- Closes the electronics bay in a drone's back, cools it and carries two switches.
- Datum: centre line, front screw pair, height of the rear screw seats; y aft, z up.
- M3 screws at x ±36: y 0, seat z 18; y 277, seat z 0.
- The fuselage's back falls from z 23 at y 0 to z 10 at y 277, and leans 3° down to each side. The opening is 96 mm wide and ends at y 283.
- A 3 mm foam seal round the opening is to be squeezed to 2 mm.
- A filler cup, 48 mm wide, stands on the centre line up to y 6.5.
- Fan: 50 × 50 × 10 mm, M3 holes 40 mm apart. Switch threads: M6 and M12.
- Fan and switches stay above z −10.
- Heat: 30 W; airspeed 21 m/s; rain and spray.
- 150 a year.

Removing 30 W with an 8 K rise takes about 3 litres of air a second. A forward scoop with a mouth of roughly 60 × 9 mm could take in up to 11 at 21 m/s, which leaves margin for the filter. The fan helps when there is little airspeed. A second scoop, open aft, lets the air out.

Kerbs round both openings under the scoops keep rain out of the bay, and slots at the rear of the front scoop's sides let it drain.

The 1.5 mm skin follows the fuselage 2 mm above it, which sets the seal's squeeze near the screws, and laps 6 mm beyond the opening. Two ribs stiffen its long sides. Screw columns reach down to the four seats, so the screws do not bend the skin. The switches get flat pads, 4.8 mm thick, on the sloping roof. The front edge is notched round the filler cup.

Held only at its ends, the hatch would be too limber for its seal. Closed-cell foam 5 mm wide, squeezed by a third, presses with about 30 kPa, or 0.15 N/mm along each side. With 1650 MPa, and 2200 mm⁴ for a rib and half the skin, that force would lift the middle by 5 × 0.15 × 277⁴ / (384 × 1650 × 2200) = 3.2 mm. The foam slackens as the hatch rises, which would leave it about 0.8 mm up: the seal would be 2.8 mm thick there instead of 2, and might let rain in. So the hatch has an ear on each side at y 139, 25 mm wide and 4 mm thick from the rib outward, with an M3 screw at x ±59, outside the seal, and a 2 mm foot on the fuselage. Half the span lifts a sixteenth as much, 0.2 mm.

The fuselage's edge under the seal is as limber: 1.5 mm of ASA, 2000 MPa, that reaches 28 mm in from the side wall. The foam would press it down by 0.15 × 28³ / (3 × 2000 × 0.28) = 2.0 mm, ears or not. The fuselage's designer is therefore asked for a rib bonded under it along each side of the opening, from frame to frame, 3 mm wide and 15 mm deep, with a lug at y 139 that holds an upright M3 bush at x ±59, flush with the skin. With the wall above it the rib has 1900 mm⁴ and, held at the ear, sinks by 5 × 0.15 × 138.5⁴ / (384 × 2000 × 1900) = 0.2 mm. With ears and ribs the seal is at most 2 + 0.2 + 0.2 = 2.4 mm thick between the screws, still squeezed by a fifth. The fuselage still lacks these ribs and bushes; without them the ear screws have nothing to hold, and the seal may let rain in.

Scoops, ducts and columns in one piece would need several mould slides. Sintered PA12 makes them without tools.

CAD program (FreeCAD, mm):

```python
"""Top hatch. Ram air and a fan blow through its front scoop onto the avionics, and leave by the rear one: the bay stays 8 K over the outside air.

The program counts from the aircraft's origin: the brief's y 0 and z 0 lie at y 365 and z 236 here.
"""

import math
import FreeCAD as App
import Part
from FreeCAD import Vector

SIDES = (1, -1)  # port, starboard
UP = Vector(0, 0, 1)
DOWN = Vector(0, 0, -1)
FAR = 2000
CLEAR = {2.5: 2.9, 3: 3.4, 4: 4.5, 5: 5.5, 6: 6.6}  # clearance holes
SHELL = 1.5
CROWN = 3  # belly and back lean from the seam by the tool's draft
CREASE_Y = 373
HULL_W = 88
HULL = [(-190, HULL_W, 96, 264, 16, 22), (-76, HULL_W, 79, 263, 16, 20), (-40, HULL_W, 93, 263, 16, 20), (CREASE_Y, HULL_W, 93, 259, 16, 16),
        (700, 65, 123, 243, 14, 14), (1000, 38, 152, 222, 12, 12), (1280, 9, 181, 196, 5, 5)]
TOP_HALF, TOP_Y = 48, (-130, 648)  # top opening
HATCH_LAP = 6
HATCH_LIFT = 2
HATCH_FRONT = 358
EAR_X, EAR_Y, EAR_END, EAR_W, EAR_T, EAR_FOOT_D = 59, 504, 64, 25, 4, 8  # the ears hold the long sides down, with screws outside the seal
FILLER_HALF = 24
FILLER_END = 371.5
FILLER_SEAT_Z = 254
SPILL_Y = 365
INLET_SCOOP_Y, OUTLET_SCOOP_Y = (491, 569), (633, 577)  # on the top hatch: mouth and tail
SCOOP_HALF, SCOOP_H, SCOOP_RAMP, SCOOP_WALL, SCOOP_KERB = 31, 10, 18, 1.2, 3  # the kerb keeps rain out of the openings
FAN, FAN_Y, FAN_Z, FAN_SCREWS, AIR_FILTER = (50, 10), 525, 242, 40, (46, 8)  # 50 mm fan, 4 x M3 at 40
AIR_OUTLET, AIR_OUTLET_Y = (52, 22), 608
BAY_FRAME = (649, 4)
CLEAT, CLEAT_X = (96, 14, 10), 36
TOP_SEAT_Z = 236
TOP_SCREWS_XY = [(s * CLEAT_X, y) for y in (SPILL_Y, BAY_FRAME[0] - CLEAT[1] / 2) for s in SIDES]
COLUMN_D = 10
COLUMN_BORE = 7
COLUMN_FOOT = 4
SWITCH_Y, SWITCH_Z, SWITCH_PANEL = 400, 262, 4.8
IGNITION_SWITCH, MASTER_SWITCH = (-20, 6, (13, 12, 12)), (20, 12, (16, 28, 18))  # x, thread, body


def tan(degrees):
    return math.tan(math.radians(degrees))


def both(half):
    return (-half, half)


def around(middle, size):
    return (middle - size / 2, middle + size / 2)


def row_at(rows, place):
    """The row between the given ones, or beyond their ends, at that place."""
    a, b = next(((a, b) for a, b in zip(rows, rows[1:]) if place <= b[0]), rows[-2:])
    return tuple(u + (v - u) * (place - a[0]) / (b[0] - a[0]) for u, v in zip(a, b))


def block(x, y, z):
    """A block between limits on each axis."""
    return Part.makeBox(x[1] - x[0], y[1] - y[0], z[1] - z[0], Vector(x[0], y[0], z[0]))


def boss(d, length, way, *starts):
    """A list with a round boss from each start."""
    return [Part.makeCylinder(d / 2, length, Vector(*start), way) for start in starts]


def hull_section(row, inset=0.0):
    y, half, bottom, top, r_bottom, r_top = row
    half, bottom, top = half - inset, bottom + inset, top - inset
    rise = half * tan(CROWN)

    def corner(side, up, z, radius):
        """Start, middle and end of a corner's arc, from the hull's side to its back or belly."""
        radius = max(radius - inset, 0.5)
        turn = math.radians(90 - CROWN)
        reach = radius * math.tan(turn / 2)
        return [Vector(side * (half - radius + radius * math.cos(a)), y, z + up * (radius * math.sin(a) - reach))
                for a in (0, turn / 2, turn)]

    path = [[Vector(0, y, bottom)],
            corner(1, -1, bottom + rise, r_bottom)[::-1],
            corner(1, 1, top - rise, r_top),
            [Vector(0, y, top)],
            corner(-1, 1, top - rise, r_top)[::-1],
            corner(-1, -1, bottom + rise, r_bottom)]
    edges = []
    for here, after in zip(path, path[1:] + path[:1]):
        if len(here) == 3:
            edges.append(Part.Arc(*here).toShape())
        edges.append(Part.LineSegment(here[-1], after[0]).toShape())
    return Part.Wire(edges)


def hull(inset=0.0):
    return Part.makeLoft([hull_section(row, inset) for row in HULL], True, True)


def back_z(y):
    return row_at(HULL, y)[3]


TOP_SCREWS_AT = [(x, y, z) for (x, y), z in zip(TOP_SCREWS_XY, (FILLER_SEAT_Z, FILLER_SEAT_Z, TOP_SEAT_Z, TOP_SEAT_Z))]
EAR_SCREWS_AT = [(s * EAR_X, EAR_Y, back_z(EAR_Y) - EAR_X * tan(CROWN) - 0.5) for s in SIDES]  # just under the fuselage's sloping skin, so that the drill clears the foot


def hatch_z(y):
    return back_z(y) + HATCH_LIFT + SHELL


def scoop(ends, inset=0.0):
    """A hood on the top hatch, from its mouth to its tail; with an inset it is the air's way."""
    (mouth, tail), way = ends, math.copysign(1, ends[1] - ends[0])
    mouth, knee, tail = mouth - way * inset, tail - way * (SCOOP_RAMP + inset / 4), tail - 2 * way * inset
    half = SCOOP_HALF - inset
    points = [Vector(-half, y, hatch_z(y) + z)
              for y, z in ((mouth, -5), (mouth, SCOOP_H - inset), (knee, SCOOP_H - inset), (tail, 0), (tail, -5))]
    body = Part.Face(Part.makePolygon(points + points[:1])).extrude(Vector(2 * half, 0, 0))
    edges = [e for e in body.Edges
             if abs(e.CenterOfMass.x) > 1 and e.CenterOfMass.z > hatch_z(e.CenterOfMass.y) + 3.5]
    return body.makeFillet(3 - inset, edges)


def air_outlet(grow):
    """A block with round corners through the skin at the air outlet."""
    top = hatch_z(AIR_OUTLET_Y) + SCOOP_KERB / 2
    body = block(around(0, AIR_OUTLET[0] + grow), around(AIR_OUTLET_Y, AIR_OUTLET[1] + grow), (top - 2 * SCOOP_KERB, top))
    return body.makeFillet(4 + grow / 2, [e for e in body.Edges if e.BoundBox.ZLength > 1])


FAN_SCREWS_XY = [(a * FAN_SCREWS / 2, FAN_Y + b * FAN_SCREWS / 2) for a in SIDES for b in SIDES]

skin, fan_way = hull(-HATCH_LIFT - SHELL), AIR_FILTER[0] - 4

ears = block(both(EAR_END), around(EAR_Y, EAR_W), (TOP_SEAT_Z, FAR))
ears = ears.common(hull(-HATCH_LIFT - EAR_T))
ears = ears.cut(block(both(TOP_HALF - 3), both(FAR), both(FAR)))  # they start at the ribs

hatch = scoop(INLET_SCOOP_Y).fuse(scoop(OUTLET_SCOOP_Y))
hatch = hatch.cut([scoop(INLET_SCOOP_Y, SCOOP_WALL), scoop(OUTLET_SCOOP_Y, SCOOP_WALL)])
hatch = hatch.cut(block(both(HULL_W), around(INLET_SCOOP_Y[1] - 8, 5), (0, hatch_z(INLET_SCOOP_Y[1]))))  # lets the rain out
hatch = hatch.fuse(skin).removeSplitter()
hatch = hatch.common(block(both(TOP_HALF + HATCH_LAP), (HATCH_FRONT, TOP_Y[1] + HATCH_LAP), (TOP_SEAT_Z - 1, FAR)))
hatch = hatch.fuse(ears).removeSplitter()

# the room under the hatch, less what stands in it
room = hull(-HATCH_LIFT)
room = room.cut(boss(EAR_FOOT_D, 30, UP, *EAR_SCREWS_AT))
room = room.fuse(hull()).removeSplitter()  # the ears' feet end on the fuselage
room = room.cut(boss(COLUMN_D, 30, UP, *TOP_SCREWS_AT))
room = room.cut(block(both(FAN[0] / 2), around(FAN_Y, FAN[0]), (FAN_Z, FAR)))
for s in SIDES:
    room = room.cut(block(around(s * (TOP_HALF - 3), 2), (385, 630), (241, FAR)))
hatch = hatch.cut(room)

hatch = hatch.cut(block(both(FILLER_HALF + 0.5), (0, FILLER_END + 0.5), both(FAR)))
kerb = hatch_z(FAN_Y) + SCOOP_KERB - FAN_Z
hatch = hatch.fuse(boss(fan_way + 2 * SCOOP_WALL, kerb, UP, (0, FAN_Y, FAN_Z))).removeSplitter()
hatch = hatch.cut(boss(fan_way, kerb, UP, (0, FAN_Y, FAN_Z)))
hatch = hatch.cut(boss(*AIR_FILTER, UP, (0, FAN_Y, FAN_Z)))
hatch = hatch.cut(boss(4, 7, UP, *[(x, y, FAN_Z) for x, y in FAN_SCREWS_XY]))
hatch = hatch.fuse(air_outlet(2 * SCOOP_WALL)).removeSplitter()
hatch = hatch.cut(air_outlet(0))
for x, d, _ in (IGNITION_SWITCH, MASTER_SWITCH):
    hatch = hatch.fuse(boss(d + 12, SWITCH_PANEL, DOWN, (x, SWITCH_Y, SWITCH_Z))).removeSplitter()
    hatch = hatch.cut(boss(d + 0.3, SWITCH_PANEL, DOWN, (x, SWITCH_Y, SWITCH_Z)))

# the screws sit deep in their columns
feet = TOP_SCREWS_AT + EAR_SCREWS_AT
hatch = hatch.cut(boss(CLEAR[3], 120, UP, *feet))
hatch = hatch.cut(boss(COLUMN_BORE, 120, UP, *[(x, y, z + COLUMN_FOOT) for x, y, z in feet]))

result = hatch.removeSplitter()
Part.show(result)
```
